- Carries 40 mA at 2 V from a pad under a small solar panel to a motor lead, without soldering by the child who builds the toy.
- It slides into a groove 3.6 mm wide. The groove ends 4.3 mm ahead of a screw's axis and is open 4.5 mm behind it.
- The pad lies 1.8 mm above the groove's floor.
- The screw comes up through the floor. Its point is 1.5 mm thick at the floor and ends 1.1 mm above it. It may hold the contact against a pull on the lead, but mustn't press on the panel.
- The lead, 0.7 mm over its plastic, is soldered on at the rear and covered by a 2.4 mm shrink sleeve.
- Quantity: 200,000 a year.

The pad's height varies with the mouldings, so the contact has to be a spring. I fold a strip of phosphor bronze, 0.25 mm thick and 3.4 mm wide, back over itself. Blanking and folding from strip suits 200,000 a year, and tin takes the solder.

The leaf is 5.4 mm long and ends in a rounded crest, which wipes along the pad as the contact slides in. Free, the fold stands 5 degrees more open, so the crest is pressed down about half a millimetre. I estimate 1.4 N, to be tested. The stress at the fold is then 1.4 × 6.0 / 0.035 mm³ = 240 MPa, which spring-hard strip stands.

A 1.7 mm hole in the base lets the screw's point through with 0.2 mm of play. The point takes a pull on the lead and stays about 0.4 mm below the leaf.

The tail narrows to 1.5 mm to fit the sleeve. It is short, so that a knock bends the sleeve and the lead instead.

CAD program (build123d, mm):

```python
"""Wire contact. The strip folds back over its base as a leaf, whose rounded crest wipes along the panel's pad."""

import math
from build123d import *

RIB_DRAFT = 0.5
EDGE = 0.4  # radius on edges that a child handles
PLAY = 0.2  # of the strip in its groove, on the width
THRUST = 0.1
CONTACT_Y = 21.3
GROOVE_W = 3.6
GROOVE_FRONT = 17
CONTACT_T, CONTACT_W, CONTACT_HOLE_D, CONTACT_R = 0.25, GROOVE_W - PLAY, 1.7, 0.5
FOLD_ANGLE = 176
LEAF_L = 5.4
CREST_ANGLE = 40
LEAF_TIP_L = 0.6
FOLD_Y = GROOVE_FRONT + THRUST + CONTACT_T + CONTACT_R - CONTACT_Y
TAIL_W, TAIL_FROM, TAIL_END = 1.5, 4.8, 7.2  # the tail is short, so that a knock bends the sleeve and the lead instead


def narrowed(d, length, draft):
    return d - 2 * abs(length) * math.tan(math.radians(draft))


def rise(sketch, z0, z1, draft=0, mode=Mode.ADD):
    """Extrudes a sketch from height z0 to z1; it narrows toward z1 by the draft."""
    faces = [Pos(0, 0, z0) * face for face in sketch.faces()]
    faces = [face if face.normal_at().Z * (z1 - z0) > 0 else -face for face in faces]
    return extrude(faces, amount=abs(z1 - z0), taper=draft, mode=mode)


def turned(places, profile, mode=Mode.ADD):
    """Revolves a profile of (diameter, z) about an upright axis at each place."""
    outline = [(0, profile[0][1]), *[(d / 2, z) for d, z in profile], (0, profile[-1][1])]
    section = Face(Wire.make_polygon([(r, 0, z) for r, z in outline]))
    with Locations(*places):
        add(Solid.revolve(section, 360, Axis.Z), mode=mode)


def post(places, d, z0, z1, draft=RIB_DRAFT, mode=Mode.ADD):
    """A round post, or a cored hole, of diameter d at z0 that narrows toward z1."""
    turned(places, [(d, z0), (narrowed(d, z1 - z0, draft), z1)], mode)


def rounded_polygon(corners):
    """An outline through corners (x, y, radius)."""
    with BuildSketch(mode=Mode.PRIVATE) as shape:
        Polygon(*[corner[:2] for corner in corners], align=None)
        for x, y, radius in corners:
            fillet(shape.vertices().sort_by_distance((x, y))[0], radius)
    return shape.sketch


def contact_outline(front):
    """The strip from that place to its tail, to which the lead is soldered: corners with their radii."""
    half = [(CONTACT_W / 2, front, CONTACT_T), (CONTACT_W / 2, TAIL_FROM, EDGE), (TAIL_W / 2, TAIL_FROM, CONTACT_T), (TAIL_W / 2, TAIL_END, CONTACT_T)]
    return half + [(-x, y, radius) for x, y, radius in half[::-1]]


bend = CONTACT_R + CONTACT_T / 2
with BuildPart() as contact:
    with BuildSketch(Plane.YZ):
        with BuildLine():
            base = Line((TAIL_END, CONTACT_T / 2), (FOLD_Y, CONTACT_T / 2))
            fold = JernArc(base @ 1, base % 1, bend, -FOLD_ANGLE)
            leaf = PolarLine(fold @ 1, LEAF_L, direction=fold % 1)
            crest = JernArc(leaf @ 1, leaf % 1, bend, -CREST_ANGLE)
            PolarLine(crest @ 1, LEAF_TIP_L, direction=crest % 1)
        trace(line_width=CONTACT_T)
    extrude(amount=CONTACT_W / 2, both=True)
    rise(rounded_polygon(contact_outline(2 * FOLD_Y)), 0, CONTACT_W, mode=Mode.INTERSECT)
    post([(0, 0)], CONTACT_HOLE_D, 0, CONTACT_T, 0, Mode.SUBTRACT)

result = contact.part
```
